- Encloses a spur gear pair and carries its servo motor, on a robot's elbow.
- Datum: joint face to the pinion housing, z = 0, with the driven wheel's axis at (0, 0). The case lies toward −z.
- Wheel: 40 mm across the tips; its shaft end reaches z = −24.
- Motor axis at (29, 0): 60 mm square flange, 50 mm pilot 2.5 mm high, four M4 screws on a 70 mm circle at 45°. Shaft, pinion and end screw stand 32.5 mm out of the flange; pinion 22 mm across the tips.
- Housing: M4 clearance holes at (51, ±22) and (24, ±24); pressed-in 4 mm dowels at (38, ±24).
- Tooth force up to 320 N; the motor weighs 1.6 kg.
- 200 a year.

Two shafts must stay 29 mm apart while the motor hangs on the case, so everything is cut in one solid piece of 6061. It mills in two set-ups, one from each face.

The height is 33 mm, because the motor's shaft with pinion and screw needs 32.5. The wheel's room is 43 mm across and 26 mm deep, which leaves 1.5 mm round the teeth and 2 mm beyond the shaft end. Its floor is 7 mm thick, and still 4 mm where the motor's pilot cuts into it. The pinion's room is a plain 26 mm through hole, so the motor goes in with its pinion already fitted.

The outline follows the motor's 60 mm square and ends, with rounded corners, 2.5 mm beyond the wheel's room. All joint screws sit on the motor's side, where the weight hangs. The dowel holes are 4.05 mm, so the case slips on and off the housing.

The part in CadQuery (millimetres):

```python
"""J4 gear case."""

import math
import cadquery as cq


def circle(pcd, count, first=0):
    return spokes(pcd, *(first + 360 * k / count for k in range(count)))


def spokes(pcd, *angles):
    return tuple((pcd / 2 * math.cos(math.radians(a)), pcd / 2 * math.sin(math.radians(a))) for a in angles)


def both_sides(*points):
    return tuple((x, side * y) for x, y in points for side in (1, -1))


PITCH = {3: 0.5, 4: 0.7, 5: 0.8, 6: 1, 8: 1.25, 10: 1.5, 12: 1.75, 16: 2}
DOWEL = {4: (12, 3.8), 12: (24, 11.8)}  # ISO 2338: length, and the drill before the reamer
LEAD_IN = 0.5
# Bolts: size, length, grip, points; grip: from the joint face to under the head
WRIST_MOTOR_FLANGE, WRIST_MOTOR_PILOT = 60, 50
WRIST_MOTOR_BOLTS = (4, 12, 6, circle(70, 4, 45))
GEAR_MODULE, MOTOR_PINION_TEETH, SPUR_WHEEL_TEETH = 1, 20, 38
SPUR_CENTRES = GEAR_MODULE * (MOTOR_PINION_TEETH + SPUR_WHEEL_TEETH) / 2
CASE_H = 33
CASE_FLOOR = 7
CASE_WALL = 2.5
WHEEL_ROOM = 43
PINION_ROOM = 26
J4_CASE_BOLTS, J4_CASE_DOWELS = (4, 14, 5.5, both_sides((51, 22), (24, 24))), both_sides((38, 24))
DOWEL_D, DOWEL_PLAY = 4, 0.05
DOWEL_FREE = DOWEL_D + DOWEL_PLAY


def rounds(plane, profile, points):
    """A round shape at each point of a plane, from its corners (diameter, z)."""
    shape = (
        cq.Workplane("XZ")
        .polyline([(d / 2, z) for d, z in profile])
        .close()
        .revolve(360, (0, 0, 0), (0, 1, 0))
        .val()
    )
    return cq.Workplane(plane).pushPoints(points).eachpoint(lambda loc: shape.moved(loc), True)


def pilot(plane, d, depth, points):
    """A bore that takes a spigot or a bearing, with its lead-in."""
    return rounds(plane, [(0, 0), (d + 2 * LEAD_IN, 0), (d, -LEAD_IN), (d, -depth), (0, -depth)], points)


def thread_depth(size, length, grip):
    return math.ceil(2 * (length - grip + 1.5 * PITCH[size])) / 2


def tap(plane, bolts):
    """Blind tapped holes under a joint face, drilled two pitches deeper than the thread."""
    d, length, grip, points = bolts
    core, depth = round(d - PITCH[d], 1), thread_depth(d, length, grip)
    deep = depth + 2 * PITCH[d]
    return rounds(plane, [(0, 0), (d, 0), (d, -depth), (core, -depth), (core, -deep), (0, -deep - 0.182 * core)], points)


def dowel_depth(d):
    return DOWEL[round(d)][0] / 2 + 1


def ream(plane, d, points):
    """Blind holes for half of a dowel."""
    deep, drilled = dowel_depth(d), DOWEL[round(d)][1]
    return rounds(plane, [(0, 0), (d, 0), (d, -deep), (drilled, -deep), (drilled, -deep - 1), (0, -deep - 1 - 0.182 * drilled)], points)


CASE_EDGE, MOTOR_HALF = WHEEL_ROOM / 2 + CASE_WALL, WRIST_MOTOR_FLANGE / 2

joint_face = cq.Plane.XY()
motor_face = cq.Plane(origin=(SPUR_CENTRES, 0, -CASE_H), xDir=(1, 0, 0), normal=(0, 0, -1))

case = (
    cq.Workplane("XY")
    .moveTo((SPUR_CENTRES + MOTOR_HALF - CASE_EDGE) / 2, 0)
    .rect(SPUR_CENTRES + MOTOR_HALF + CASE_EDGE, 2 * MOTOR_HALF)
    .extrude(-CASE_H)
    .edges("|Z and <X")
    .fillet(22)
    .edges("|Z and >X")
    .fillet(4)
    .moveTo(0, 0)
    .circle(WHEEL_ROOM / 2)
    .cutBlind(-(CASE_H - CASE_FLOOR))
    .moveTo(SPUR_CENTRES, 0)
    .circle(PINION_ROOM / 2)
    .cutBlind(-CASE_H)
    .cut(pilot(motor_face, WRIST_MOTOR_PILOT, 3, [(0, 0)]))
    .cut(tap(motor_face, WRIST_MOTOR_BOLTS))
    .cut(tap(joint_face, J4_CASE_BOLTS))
    .cut(ream(joint_face, DOWEL_FREE, J4_CASE_DOWELS))
)

result = case
```
